Under each arm of a toy quadcopter, a gear turns the propeller's shaft. It hangs in open air below the bearing.

Heights are measured down from the lower face of the bearing, a bronze bush 4 mm across with a 2 mm bore.

- Pinion: nylon, 9 teeth, module 0.4, 20 degrees, profile shift +0.4, axis 14.0 mm away, occupying 2.1 to 6.1 mm below the bush.
- Shaft end: steel, knurled, 1.8 mm across, from 0.6 to 5.6 mm below the bush, with a step to 2 mm above that.
- The rotor pulls upward with up to 0.63 N, and this gear must stop it against the bush, with 0.2 mm of float.
- Torque up to 8.7 mN m at 4,900 rpm.
- Three posts of a landing foot stand around the gear, 12.9 mm from the axis.
- Every gram counts in flight.
- Yearly need: 400,000.

The centres, module and pinion give 61 teeth with a shift of -0.4. The tip circle is 24.8 mm across and clears the foot's posts by 0.5 mm. At full torque the teeth carry 8.7/12.2 = 0.7 N, so a 2.4 mm face is ample.

The gear also serves as the thrust bearing: its 4 mm hub rises to 0.2 mm below the bush and rubs on it in flight. Acetal slides well on bronze and against a nylon pinion, and moulds accurately.

The hub is 5.4 mm long, which gives the 1.75 mm bore a long press on the knurled shaft. A 0.4 mm chamfer at its top leads the shaft in and clears the step.

Between hub and rim the web is only 0.8 mm thick, with six 5 mm holes that save about 0.13 g. Strips 1.6 mm wide remain between the holes. The rim under the teeth is about 1 mm thick.

The part in FreeCAD (millimetres):

```python
"""Main gear, the right way up. Z is measured up from the floor, and the bush's lower face lies at FRAME_Z."""

import math
import FreeCAD as App
import Part
from FreeCAD import Vector

WALL = 0.8
DRAFT = 0.6
MODULE = 0.4
GEAR_TEETH = 61
SHIFT = 0.4
GEAR_BACKLASH = 0.08
PRESS = 0.05
GEAR_Z, GEAR_FACE, GEAR_HUB_D, GEAR_HOLES, GEAR_HOLE_D, GEAR_HOLE_R = 57.8, 2.4, 4, 6, 5, 6.6
FRAME_Z = 63.4
END_FLOAT = 0.2
SHAFT_END_D = 1.8


def tan(degrees):
    return math.tan(math.radians(degrees))


def polar(r, degrees, z=0):
    return Vector(r * math.cos(math.radians(degrees)), r * math.sin(math.radians(degrees)), z)


def post(x, y, d, free, root, draft=DRAFT):
    """An upright boss or core pin: d across at its free end, thicker toward its root."""
    h = abs(root - free)
    return Part.makeCone(d / 2, d / 2 + h * tan(draft), h, Vector(x, y, free), Vector(0, 0, root - free))


def toothed(teeth, shift, backlash, z=0):
    """A spur gear's outline, 20 degree involute, a tooth on +x."""
    pitch, pressure = MODULE * teeth / 2, math.radians(20)
    base, tip, root = pitch * math.cos(pressure), pitch + MODULE * (0.95 + shift), pitch - MODULE * (1.25 - shift)
    involute = lambda r: math.tan(math.acos(min(base / r, 1))) - math.acos(min(base / r, 1))
    half = lambda r: math.degrees((MODULE * (math.pi / 2 + 2 * shift * math.tan(pressure)) - backlash) / (2 * pitch) + involute(pitch) - involute(r))
    radii, edges = (root, (root + tip) / 2, tip), []
    for k in range(teeth):
        at = 360 * k / teeth
        up, down = [polar(r, at - half(r), z) for r in radii], [polar(r, at + half(r), z) for r in radii[::-1]]
        following = polar(root, at + 360 / teeth - half(root), z)
        edges += [
            Part.Arc(*up).toShape(),
            Part.LineSegment(up[-1], down[0]).toShape(),
            Part.Arc(*down).toShape(),
            Part.LineSegment(down[-1], following).toShape(),
        ]
    return Part.Face(Part.Wire(edges))


top = FRAME_Z - END_FLOAT

gear = toothed(GEAR_TEETH, -SHIFT, GEAR_BACKLASH, GEAR_Z).extrude(Vector(0, 0, GEAR_FACE))
gear = gear.cut(post(0, 0, MODULE * GEAR_TEETH - 3.4, GEAR_Z + WALL, GEAR_Z + GEAR_FACE, 3))
gear = gear.fuse(post(0, 0, GEAR_HUB_D, top, GEAR_Z)).removeSplitter()

length = top - GEAR_Z + 2
holes = [Part.makeCylinder(GEAR_HOLE_D / 2, length, polar(GEAR_HOLE_R, 360 * k / GEAR_HOLES, GEAR_Z - 1)) for k in range(GEAR_HOLES)]
holes.append(Part.makeCylinder((SHAFT_END_D - PRESS) / 2, length, Vector(0, 0, GEAR_Z - 1)))
gear = gear.cut(holes)

top_edges = [e for e in gear.Edges if abs(e.CenterOfMass.z - top) < 1e-4]
gear = gear.makeChamfer(0.4, [min(top_edges, key=lambda e: e.Length)])

result = gear
Part.show(result)
```
